Design the floor of a 1.5 t shop carrier, 40 a year, which must keep the dirt that its four wheels throw up out of the middle bay. From the carrier's centre (x across, y along, mm), the walls' inner faces are at x ±387 and y ±667, two cross walls end at y ±346, bumper bars reach in to y ±662 outward of x ±207, and the 254 mm wheels stand at y ±495 with inner faces at x ±234; the gearboxes between them need air. Each wheel's guide block takes four M8 screws at x ±201, 27 and 60 either side of the axle, and pushes sideways with up to 6 kN, while M5 screws hold the battery gear (x −205 and 55, y ±150; x −304, y ±70), a panel (x 189, y −160, 66, 160), a switch bracket (x −142, y −280, −240), a relay (x −375, −297, y 152) and an earth strap (0, 360).

One flat plate can close the bay, tie the walls together and carry every screw, so I laser-cut it from 5 mm S355 and weld it in. Between the cross walls it is closed and 774 wide. Beyond them it narrows to 460, which leaves 4 mm to each wheel's face, and its last few millimetres step in to 412 to pass the bumper bars.

A 300 × 250 window at each end gives the gearboxes air. It leaves a strip 80 wide on each side, which takes the guide block's push. As a beam over the window's 250 mm, it sees 6,000 × 250/4 ÷ (5 × 80²/6) = 70 MPa, so 5 mm is ample. The window's corners are rounded to 30.

All screws go into threads in the plate itself. Five millimetres give an M8 four turns and an M5 six, and no nuts hang below.

CAD program (CadQuery, mm):

```python
"""Floor. Closed between the bulkheads."""

import cadquery as cq

BODY_L, BODY_W = 1340, 780
SHELL_T = 3
HALF_L, HALF_W = BODY_L / 2, BODY_W / 2
INNER_L, INNER_W = HALF_L - SHELL_T, HALF_W - SHELL_T
TIE_T = 8
TIE_X = 207
PLATE_T = 5
BULKHEAD_Y, MEMBER_X, FLOOR_END_X = 341, 280, 230
WHEEL_X = 306
WHEEL_Y = 495
MODULE_BACK = -130
MODULE_T = 50
YOKE_SCREWS = (-60, -27, 27, 60)
ROD_X = WHEEL_X + MODULE_BACK + MODULE_T / 2
COLUMN_Y = 260
LIMIT_X = -166
LIMIT_SCREW = (24, 40)
BATTERY_L = 420
BATTERY_X = BATTERY_L / 2 - MEMBER_X - PLATE_T
STRAP_PITCH = 260
STRAP_SCREW_Y = 150
CHOCK_SCREW = (19, 140)
PANEL_X = 165
PANEL_T = 2
PANEL_SCREW_Y = (-160, 66, 160)
PANEL_SCREW_OUT = 22
CHARGE_RELAY_AT = (-336, 152)
RELAY_SCREW = 78
EARTH_AT = (0, 360)
SIGNS = [(1, -1), (-1, -1), (1, 1), (-1, 1)]  # front left, front right, rear left, rear right


def grid(across, along, x=0, y=0):
    """The corners of a rectangle about x, y."""
    return [(x + i * across / 2, y + j * along / 2) for i, j in SIGNS]


def pair(across, x=0, y=0):
    return [(x - across / 2, y), (x + across / 2, y)]


def plate(width, height):
    return cq.Workplane("XY").rect(width, height).extrude(PLATE_T)


YOKE_HOLES = [(side * ROD_X, WHEEL_Y + y) for side in (1, -1) for y in YOKE_SCREWS]
CHARGE_RELAY_HOLES = pair(RELAY_SCREW, *CHARGE_RELAY_AT)
STRAP_HOLES = grid(STRAP_PITCH, 2 * STRAP_SCREW_Y)
CHOCK_HOLES = [(BATTERY_X - BATTERY_L / 2 - CHOCK_SCREW[0], k * CHOCK_SCREW[1] / 2) for k in (-1, 1)]
LIMIT_HOLES = [(LIMIT_X + LIMIT_SCREW[0], -COLUMN_Y + k * LIMIT_SCREW[1] / 2) for k in (-1, 1)]
PANEL_HOLES = [(PANEL_X + PANEL_T + PANEL_SCREW_OUT, y) for y in PANEL_SCREW_Y]

floor = (
    plate(2 * INNER_W, 2 * (BULKHEAD_Y + PLATE_T))
    .union(plate(2 * FLOOR_END_X, 2 * (HALF_L - TIE_T - 1)))
    .union(plate(2 * (TIE_X - 1), 2 * INNER_L))
    .pushPoints([(x, end * y) for x, y in YOKE_HOLES for end in (-1, 1)])
    .circle(8 / 2)
    .cutBlind(PLATE_T)
    .pushPoints([(BATTERY_X + x, y) for x, y in STRAP_HOLES] + PANEL_HOLES + CHOCK_HOLES + LIMIT_HOLES + CHARGE_RELAY_HOLES + [EARTH_AT])
    .circle(5 / 2)
    .cutBlind(PLATE_T)
)
window = plate(300, 250).edges("|Z").fillet(30)
for y in (-WHEEL_Y, WHEEL_Y):  # air for the reducers
    floor = floor.cut(window.translate((0, y, 0)))

result = floor
```
